- Joins the two cut ends of a toothed belt and ties them to a slider.
- Belt: polyurethane, HTD 5 mm pitch, 20 wide, teeth down. Teeth are 3 wide at the root and 1.95 deep; the belt is 1.74 thick above the flat between them.
- The ends butt in the middle of the clamp.
- A pad, 70 × 40, closes on the belt from above. It has a channel 20.4 wide and 4.14 deep, and M3 clearance holes 24 along and 16 across from the middle. The slider is then rolled over clamp and pad, which lie in its tunnel, 41 wide, and is screwed to this pad.
- The belt is to be squeezed by 0.1 mm.
- The belt's return run passes below; its tooth tips are 19 mm under the upper run's flat.
- Pull on either end: never above 312 N, the sum of tension and peak thrust.
- Closed from above, in a channel open only at the top.
- 500 a year.

Teeth should carry the pull, not friction. The clamp is as long as the pad, 70 mm, which gives fourteen grooves at one unbroken 5 mm pitch, seven for each belt end. At 312 N each tooth takes 45 N, or 0.7 MPa over its 20 × 3 mm root.

The grooves are cut in a rib, 20 wide and 2.5 high, that enters the pad's channel. With the belt's 1.74 on top it makes 4.24 against a depth of 4.14, which is the 0.1 mm squeeze. The channel's sides then keep the belt from creeping off. Grooves are 3 wide and 2.16 deep, so the belt sits on its flats and not on its tooth tips.

Below the rib is a 7 mm plate with four M3 threads right through it, because the screws can only come from above. It ends nearly 10 mm clear of the return run. It is milled from 6061 and tumbled.

CAD program (CadQuery, mm):

```python
"""Upper clamp. Slider A: takes both cut ends of the belt, seven teeth of each."""

import cadquery as cq

BELT_PITCH = 5
TOOTH_GAP_DEPTH = 2.16
MAIN_BELT_W = 20
CLAMP_L = 70
CLAMP_W = 40
CLAMP_T = 7
CLAMP_RIB = 2.5
CLAMP_GROOVE_D = 3
CLAMP_R = 2
CLAMP_LEAD_IN = 1
CLAMP_SCREWS = [(x, y) for x in (-24, 24) for y in (-16, 16)]  # M3 threads, in line with the pad's clearance holes
CLAMP_GROOVES = [(k + 0.5) * BELT_PITCH - CLAMP_L / 2 for k in range(CLAMP_L // BELT_PITCH)]
SIDES = (-1, 1)


def toothed_rib():
    """The rib of a belt clamp, with its face looking up: one groove for each tooth of the HTD 5M belt."""
    grooves = (
        cq.Workplane("XZ")
        .pushPoints([(x, CLAMP_RIB) for x in CLAMP_GROOVES])
        .slot2D(2 * TOOTH_GAP_DEPTH, CLAMP_GROOVE_D, 90)
        .extrude(MAIN_BELT_W, both=True)
    )
    return (
        cq.Workplane("XY")
        .box(CLAMP_L, MAIN_BELT_W, CLAMP_RIB, centered=(True, True, False))
        .cut(grooves)
    )


def clamp_block(height):
    """Its joint face, where the pad lands, lies on z = 0. The corners are rounded to enter the slider's tunnel; the lower edges of both ends are chamfered."""
    ends = (
        cq.Workplane("XZ")
        .pushPoints([(end * CLAMP_L / 2, -height) for end in SIDES])
        .polygon(4, 2 * CLAMP_LEAD_IN)
        .extrude(CLAMP_W, both=True)
    )
    return (
        cq.Workplane("XY")
        .rect(CLAMP_L, CLAMP_W)
        .extrude(-height)
        .edges("|Z")
        .fillet(CLAMP_R)
        .cut(ends)
    )


clamp = (
    clamp_block(CLAMP_T)
    .faces(">Z")
    .workplane(origin=(0, 0, 0))
    .pushPoints(CLAMP_SCREWS)
    .hole(3)
    .union(toothed_rib())
)

result = clamp
```
